Background: the lower cover of a folding drone, which also carries the lower ends of its two rear arm hinges. We need 60,000 a year.

Datum: centreline at the front edge of the shell above; y rearward, depths down from its rim, mm.
- Shell rim: 42.6 x 98, corners R4. The ground is 27.9 down.
- Hinge posts, 5 in diameter, at (±27, 83), end 12.4 down; a 1.7 mm screw enters each from below. The arms' undersides are 10.3 down and swing 120° from folded, forward along the flank.
- On each post a sprung cam (up to 17 N) with two opposite lobes, 1.4 high with flanks that each take 22° of turn, must find a rest at both ends of the swing. The open arm needs a stop; the folded one rests by a heel against the cover's flank, at y 62 to 66 and about 10 down.
- Each arm brings 0.2 N m of bending.
- Front screws at (±16, 5.5) clamp a circuit board whose underside is 4.5 down.
- Video module, 30 x 31 and 2 W, centred at y 28, underside 11.3 down. Downward camera, 8 square, at y 54.
- Screwdriver access at (±14, 92).
- The nose camera's lead, 1.1 thick, comes in through the front wall, about 10 from the centreline and 8 down.

The cover is one ABS injection moulding, a tray 15.1 mm deep with 1.2 mm walls. The hinges lie outside the shell's width, so an ear on each side reaches out under the post. The side walls are cut away there for the arm's swing, and the mould's parting steps down to the ears' rims.

In each ear stands a ring with a 5.14 mm socket for the post. The hinge screw clamps 1.2 mm of plastic against the post's end, so post and cover share the arm's bending. Ramps sunk in the ring's top match the cam's lobes at both ends of the swing. A shoulder with two 1.1 mm gussets stops the open arm.

Two wells rise to the circuit board and clamp it with the same screws that hold the cover. The video module stands on four bosses, two of them drilled for screws, and 24 slots let its heat out. A square pocket places the downward camera over a 5 mm hole.

The part in build123d (millimetres):

```python
"""Belly cover. z is up from the ground: the shell's rim is at z = 27.9, and its front edge, the brief's y 0, at y = -26."""

import math
from bisect import bisect
from functools import cache
from build123d import *

WALL, THIN, DRAFT = 1.2, 1.1, 1.0
BLEND, ROOT_BLEND = WALL / 2, WALL / 4  # radii of the inside corners: between walls, and at the roots of ribs and bosses
PILOT, CLEAR, HEAD, BOSS, WELL = 1.35, 1.9, 3.6, 3.7, 5.6  # 1.7 mm screws: pilot, clearance, counterbore, boss, counterbored boss
BOARD_T = 1.0
BRIDGES_Y = 6
BELLY_Z = 12.8
FLOOR_Z = 27.9
TUB_X = 21.3
TUB_Y = -26.0
BELLY_END = 72.0
BELLY = [(TUB_X, TUB_Y, 4), (TUB_X, BELLY_END, 4)]
EAR = [(17, 46, 0), (23, 46, 0), (33.6, 52.6, 4), (33.6, 64, 8), (29.6, 76.4, 2), (24.4, 76.4, 2), (21.6, BELLY_END + 0.6, 0), (17, 65, 0)]
COVER_SCREWS = [(side * x, y) for x, y in ((18.4, -33.8), (14, 66)) for side in (1, -1)]  # they hold the drone's top cover, and are driven from below; the rear two are reached through this part
DRIVER_WAY = 4.2
ESC_AT = (0, 14, 24.4)
ESC_HOLE_X = 16
ESC_HOLE_YS = (-34.5, BRIDGES_Y)
VIDEO_AT = (0, 2, 16.6)
VIDEO_HOLES = (12.5, 13)
DOWN_Y = 28
REAR_PIVOT = (27.0, 57.0, 18.8)
FRONT_FOLD, REAR_FOLD = 125, 120
FRONT_MOTOR, REAR_MOTOR = (5.2, 102.8), (8.6, 107.4)
ROOT_ROWS = [(0, 1, 7.5, 10.6), (5, 1, 8.7, 11.0), (10, 1, 9.8, 11.3), (17, 1, 10.4, 11.3)]  # y, inner x, outer x, height
FRONT_ROWS = [*ROOT_ROWS, (40, 1, 10.6, 11.0), (65, 0.7, 11.2, 10.0), (85, -0.6, 12.9, 8.9), (100, -2.0, 14.2, 8.3)]
REAR_ROWS = [*ROOT_ROWS, (45, 1, 10.5, 10.8), (70, 1, 10.6, 10.0), (90, 1.6, 11.8, 8.9), (105, 2.4, 14.0, 8.3)]
ROOT_R, ROOT_H, CUP_R, CUP_H, SEAT_Z = 7.8, 8.7, 10.0, 8.7, 4.6
FRONT_RELIEF, REAR_RELIEF = 16.8, 8.4  # the beam is as low as the root to this radius
STOP_Y, MOTOR_FLOOR = (7, 10.4), 1.8  # where the shoulder meets the open arm; the floor under the motor
JOURNAL = 5.2
POST_TIP = -3.3
SEAT_FLOOR = -4.8
CAM_Z = -1.1
LOBE_H, LOBE_TIP, RAMP, CAM_RISE = 1.4, 3, 22, 1.1  # lobes 1.4 high on ramps of 22 degrees' turn; at a stop the cam is 1.1 down a ramp and presses the arm home
PLATEAU_Z = CAM_Z - LOBE_H + CAM_RISE


def taper(height, degrees=DRAFT):
    return abs(height) * math.tan(math.radians(degrees))


def both(half):
    """A whole outline from its +x half."""
    return [*half, *((-x, y, r) for x, y, r in reversed(half) if x)]


def oblong(x0, x1, y0, y1, r=0.0):
    return [(x0, y0, r), (x1, y0, r), (x1, y1, r), (x0, y1, r)]


def centred(width, length, r=0.0, at=(0, 0)):
    return oblong(at[0] - width / 2, at[0] + width / 2, at[1] - length / 2, at[1] + length / 2, r)


def corners_of(at, half):
    return [(at[0] + i * half[0], at[1] + j * half[1]) for j in (-1, 1) for i in (1, -1)]


def contour(corners, z=0.0, inset=0.0):
    """The closed wire round corners (x, y, radius), moved inward by inset."""
    if sum(a[0] * b[1] - a[1] * b[0] for a, b in zip(corners, [*corners[1:], corners[0]])) < 0:
        corners = corners[::-1]
    points, turns = [Vector(x, y, z) for x, y, _ in corners], []
    for k, point in enumerate(points):
        a, b = (point - points[k - 1]).normalized(), (points[(k + 1) % len(points)] - point).normalized()
        turn = math.atan2(a.cross(b).Z, a.dot(b))
        point += Vector(-a.Y - b.Y, a.X + b.X) * (inset / (1 + a.dot(b)))
        r = corners[k][2] and max(corners[k][2] - math.copysign(1, turn) * inset, 0.2)
        reach = r * math.tan(abs(turn) / 2)
        turns.append((point - a * reach, r and point + (b - a).normalized() * (r / math.cos(turn / 2) - r), point + b * reach))
    edges = []
    for (start, middle, end), (following, _, _) in zip(turns, [*turns[1:], turns[0]]):
        if isinstance(middle, Vector):
            edges.append(Edge.make_three_point_arc(start, middle, end))
        edges.append(Edge.make_line(end, following))
    return Wire(edges)


def stack(corners, *levels):
    """A ruled loft of one outline through levels (z, inset)."""
    return Solid.make_loft([contour(corners, z, inset) for z, inset in sorted(levels)], ruled=True)


def prism(corners, z0, z1, inset=0.0):
    return Solid.extrude(Face(contour(corners, z0, inset)), (0, 0, z1 - z0))


def block(x0, x1, y0, y1, z0, z1):
    return prism(oblong(x0, x1, y0, y1), z0, z1)


def rib(corners, root, tip, draft=DRAFT):
    """Has its outline at the tip, and widens toward the root."""
    return stack(corners, (root, -taper(tip - root, draft)), (tip, 0))


def turned(profile, at=(0, 0)):
    """A solid of revolution about z from corners (radius, z) or (radius, z, corner radius)."""
    section = Face(Plane.XZ * contour([(*corner, 0)[:3] for corner in profile]))
    return Pos(*at) * Solid.revolve(section, 360, Axis.Z)


def rod(d, z0, z1, at=(0, 0)):
    return Solid.make_cylinder(d / 2, abs(z1 - z0), Plane((*at, min(z0, z1))))


def peg(d, root, tip, at=(0, 0), draft=DRAFT):
    """A boss or core pin: d at its tip, wider at its root."""
    return turned([(0, root), (d / 2 + taper(tip - root, draft), root), (d / 2, tip), (0, tip)], at)


def handed(shape, side):
    return shape if side > 0 else shape.mirror(Plane.YZ)


def pair(*shapes):
    return [handed(shape, side) for shape in shapes for side in (1, -1)]


def even(rows, count):
    """Rows at even steps along their first column, on smooth curves that never overshoot."""
    rates = [[(v - u) / (b[0] - a[0]) for u, v in zip(a, b)] for a, b in zip(rows, rows[1:])]
    slopes = [rates[0], *([2 * p * q / (p + q) if p * q > 0 else 0 for p, q in zip(a, b)] for a, b in zip(rates, rates[1:])), rates[-1]]
    out = []
    for i in range(count):
        s = rows[0][0] + (rows[-1][0] - rows[0][0]) * i / (count - 1)
        k = min(bisect([row[0] for row in rows], s), len(rows) - 1) - 1
        h = rows[k + 1][0] - rows[k][0]
        t = (s - rows[k][0]) / h
        out.append([(1 + 2 * t) * (1 - t) ** 2 * a + t * (1 - t) ** 2 * h * p + t * t * (3 - 2 * t) * b + t * t * (t - 1) * h * q
                    for a, b, p, q in zip(rows[k], rows[k + 1], slopes[k], slopes[k + 1])])
    return out


ABOVE = block(-200, 200, -200, 200, 0, 200)
BELOW = block(-200, 200, -200, 200, -200, 0)
FORWARD = Rot(90, 0, 0)  # lays z along -y, and y along +z


def level_edges(shape, z):
    return [edge for edge in shape.edges() if all(abs((edge @ t).Z - z) < 1e-4 for t in (0, 0.5, 1))]


def rounded(shape, z, radius=BLEND):
    """With a fillet on its edges at the level z."""
    return shape.fillet(radius, level_edges(shape, z))


def footed(z, *shapes, radius=ROOT_BLEND):
    """Bosses and ribs with a fillet round their roots, where they stand on the level z or hang from it."""
    ground = Pos(0, 0, z) * (BELOW if shapes[0].center().Z > z else ABOVE)
    whole = ground.fuse(*shapes)
    return whole.fillet(radius, [edge for edge in level_edges(whole, z) if edge not in level_edges(ground, z)]) - ground


def inside_corners(shape, where=lambda point: True):
    """The edges at which two faces meet in a hollow of 120 degrees or less, chosen by their middles."""
    faces, corners = {}, []
    for face in shape.faces():
        for edge in face.edges():
            faces.setdefault(edge, []).append(face)
    for edge, meeting in faces.items():
        if len(meeting) == 2 and where(middle := edge @ 0.5):
            a, b = (face.normal_at(middle) for face in meeting)
            if a.get_angle(b) > 60 and a.cross(b).dot(edge % 0.5) < 0:
                corners.append(edge)
    return corners


@cache
def arm_form(front, wall=0.0):
    """Root, beam and motor cup as one body; with a wall, the room inside, which is open below."""
    rows, motor = (FRONT_ROWS, FRONT_MOTOR) if front else (REAR_ROWS, REAR_MOTOR)
    sections = []
    for y, inner, outer, top in even(rows, 21):
        lean, low, r = taper(top, 2.5), taper(4, 2.5), min(3.6, 0.42 * (outer - inner))
        sections.append(FORWARD * contour([(inner - low, -4, 0), (outer + low, -4, 0), (outer - lean, top, r), (inner + lean, top, 0.8 * r)], -y, wall))
    reach = (FRONT_RELIEF if front else REAR_RELIEF) + wall / 2
    relief = turned([(0, ROOT_H - wall), (reach, ROOT_H - wall), (reach + 9, ROOT_H + 5 - wall), (0, ROOT_H + 5 - wall)])
    root = turned([(0, -2), (ROOT_R + 0.05 - wall, -2), (ROOT_R - 0.2 - wall, ROOT_H - wall, 1.6 - wall), (0, ROOT_H - wall)])
    with BuildPart() as form:
        add(Solid.make_loft(sections))
        add(relief, mode=Mode.SUBTRACT)
        add(root)
        if wall:
            floor = SEAT_Z - MOTOR_FLOOR + THIN - wall
            add(peg(2 * (CUP_R - 1.2 + wall), CUP_H + 3, floor, motor), mode=Mode.SUBTRACT)
            add(rounded(peg(2 * (CUP_R - wall - 0.1), -2, floor, motor), floor))
        else:
            add(turned([(0, -2), (CUP_R + 0.05, -2), (CUP_R - 0.2, CUP_H, 0.5), (0, CUP_H)], motor))
        add(Pos(0, 0, -1 if wall else 0) * BELOW, mode=Mode.SUBTRACT)
    return form.part.solid()


@cache
def arm_outline(front):
    return arm_form(front).faces().filter_by(Plane.XY).sort_by(Axis.Z)[0]


def lobe(half):
    """A tooth that hangs from z = 0, half degrees to each side of +x at its tip, with helical flanks."""
    section = lambda angle, z: Rot(0, 0, angle) * FORWARD * contour(oblong(1.5, 8, z, 0.4))
    return Solid.make_loft([section(way * angle, z) for way, angle, z in ((-1, half + 1.1 * RAMP, 0.1 * LOBE_H), (-1, half, -LOBE_H), (1, half, -LOBE_H), (1, half + 1.1 * RAMP, 0.1 * LOBE_H))], ruled=True)


@cache
def hinge_seat(front):
    """What a shell carries under an arm's root: the post's socket with the detent's ramps, a thrust arc, ribs and the shoulder that stops the opening."""
    fold, top, socket = FRONT_FOLD if front else REAR_FOLD, -WALL - 0.2, JOURNAL / 2 - 0.03
    ring = turned([(0, SEAT_FLOOR), (5.6, SEAT_FLOOR), (5.53, PLATEAU_Z), (socket + 0.4, PLATEAU_Z), (socket, PLATEAU_Z - 0.4), (socket, POST_TIP), (0, POST_TIP)])
    half = (180 - fold) / 2 + LOBE_TIP - RAMP * (1 - CAM_RISE / LOBE_H)
    ring -= [Pos(0, 0, PLATEAU_Z) * Rot(0, 0, (180 - fold) / 2 + angle) * lobe(half) for angle in (0, 180)]
    arc = turned([(6.6, SEAT_FLOOR), (7.7, SEAT_FLOOR), (7.63, top), (6.67, top)]) & rib(oblong(-9, -3, -9, 9), SEAT_FLOOR - 1, 0)
    ribs = [Rot(0, 0, -angle) * rib(oblong(-0.45, 0.45, 5.4, reach), SEAT_FLOOR, top - 0.2) for angle, reach in ((110, 7.2), (150, 10.4), (225, 9), (300, 8)) if front]
    near, far = STOP_Y
    shoulder = rib([(8.7, near, 0), (12, near, 0), (12, far, 0), (9.4, far, 0)], SEAT_FLOOR, 1.4) - Solid.extrude(Pos(0, 0, top) * arm_outline(front), (0, 0, 4))
    slope = [(11.5, SEAT_FLOOR, 0), (19, SEAT_FLOOR, 0), (12, 1.2, 0), (11.5, 1.2, 0)] if front else [(11.5, SEAT_FLOOR, 0), (15.8, SEAT_FLOOR, 0), (15.8, -2.9, 0), (12, 1.2, 0), (11.5, 1.2, 0)]
    gussets = [FORWARD * prism(slope, -y, -y - THIN) for y in (near + 0.05, far - THIN - 0.05)]
    tie = Rot(0, 0, 42) * rib(oblong(5.4, 12.6, -0.55, 0.55), SEAT_FLOOR, top - 0.2)
    return [footed(SEAT_FLOOR, shape) for shape in (ring, arc, *ribs, *(Rot(0, 0, -fold) * shape for shape in (shoulder, tie, *gussets)))]


def hinge_holes():
    return [rod(HEAD, SEAT_FLOOR - 2, SEAT_FLOOR + 0.3), rod(CLEAR, SEAT_FLOOR, POST_TIP + 0.1)]


REAR_HINGE = Pos(*REAR_PIVOT) * Rot(0, 0, 180)


def at_rear_hinges(*shapes):
    return pair(*(REAR_HINGE * shape.mirror(Plane.YZ) for shape in shapes))


def esc_holes(y):
    return [(side * ESC_HOLE_X, ESC_AT[1] + y) for side in (1, -1)]


BELLY_SCREWS, ESC_SCREWS = (esc_holes(y) for y in ESC_HOLE_YS)


@cache
def belly_form(wall=0.0):
    top, knee = FLOOR_Z + (1 if wall else 0), BELLY_Z + 2.4
    with BuildPart() as form:
        add(stack(both(BELLY), (BELLY_Z + wall, 2.6 + wall * 0.4), (knee + wall * 0.4, taper(FLOOR_Z - knee) + wall), (top, wall - taper(top - FLOOR_Z))))
        if wall:
            fillet(level_edges(form.part, BELLY_Z + wall) + level_edges(form.part, knee + wall * 0.4), WALL)
    return form.part.solid()


def belly_notches():
    """Where the rear roots swing through the side walls, and where air and the nose camera's lead come through the front."""
    return pair(rib([(18.8, 49, 0), (22, 44, 0), (40, 44, 0), (40, 80, 0), (22, 80, 0), (18.8, 68, 0)], FLOOR_Z + 1, BELLY_Z + 3.3, 2.5),
                rib(oblong(7.6, 12.4, TUB_Y - 2, TUB_Y + 3), FLOOR_Z + 1, 18.6, 3))


def ear_rooms():
    room = [(16.6, 47.2, 0), (22.7, 47.2, 1), (32.4, 53.3, 3), (32.4, 63.8, 7), (28.7, 75.2, 1), (25, 75.2, 1), (22.4, BELLY_END - 0.6, 1), (16.6, 61.3, 0)]
    return pair(rounded(prism(room, BELLY_Z + WALL, BELLY_Z + 3.8), BELLY_Z + WALL))


def belly_counterbores():
    return [peg(HEAD, BELLY_Z - 1, ESC_AT[2] - BOARD_T - WALL, at) for at in BELLY_SCREWS]


def belly_vents():
    return [prism(centred(1.4, 12, 0.6, (side * x, y)), BELLY_Z - 1, BELLY_Z + 2) for side in (1, -1) for x in (3, 6, 9) for y in (-12, 3, 46)] + [
        prism(centred(1.4, 14, 0.6, (side * x, 28)), BELLY_Z - 1, BELLY_Z + 2) for side in (1, -1) for x in (9, 12, 15)]


floor, rim, board = BELLY_Z + WALL, BELLY_Z + 3.3, ESC_AT[2] - BOARD_T
wells, video = BELLY_SCREWS, corners_of(VIDEO_AT, VIDEO_HOLES)
with BuildPart() as part:
    add(belly_form())
    add(pair(stack(EAR, (BELLY_Z, 0.6), (BELLY_Z + 0.6, 0.05), (rim, 0))))
    fillet(inside_corners(part.part, lambda at: at.Y < EAR[0][1] + 1), BLEND)
    add(belly_form(WALL), mode=Mode.SUBTRACT)
    add(belly_notches(), mode=Mode.SUBTRACT)
    add(ear_rooms(), mode=Mode.SUBTRACT)
    add([shape & Compound(pair(prism(EAR, BELLY_Z, FLOOR_Z, 0.06))) for shape in at_rear_hinges(*hinge_seat(False))])
    # wells for the front screws, seats of the video module, and the downward camera's pocket
    add(footed(floor, *(peg(WELL + 0.2, floor, board, at) for at in wells), *(peg(BOSS, floor, VIDEO_AT[2], at) for at in video), prism(centred(10.4, 10.4, 1, (0, DOWN_Y)), floor, floor + 2.8)))
    add(prism(centred(8.2, 8.2, 0, (0, DOWN_Y)), floor, floor + 3), mode=Mode.SUBTRACT)
    add([*at_rear_hinges(*hinge_holes()), *belly_counterbores(), *(rod(CLEAR, floor, board, at) for at in wells), *(rod(PILOT, BELLY_Z - 1, VIDEO_AT[2], at) for at in video[::3]),
         rod(5, BELLY_Z - 1, floor, (0, DOWN_Y)), *(rod(DRIVER_WAY, BELLY_Z - 1, floor, at) for at in COVER_SCREWS[2:]), *belly_vents()], mode=Mode.SUBTRACT)

result = part.part
```
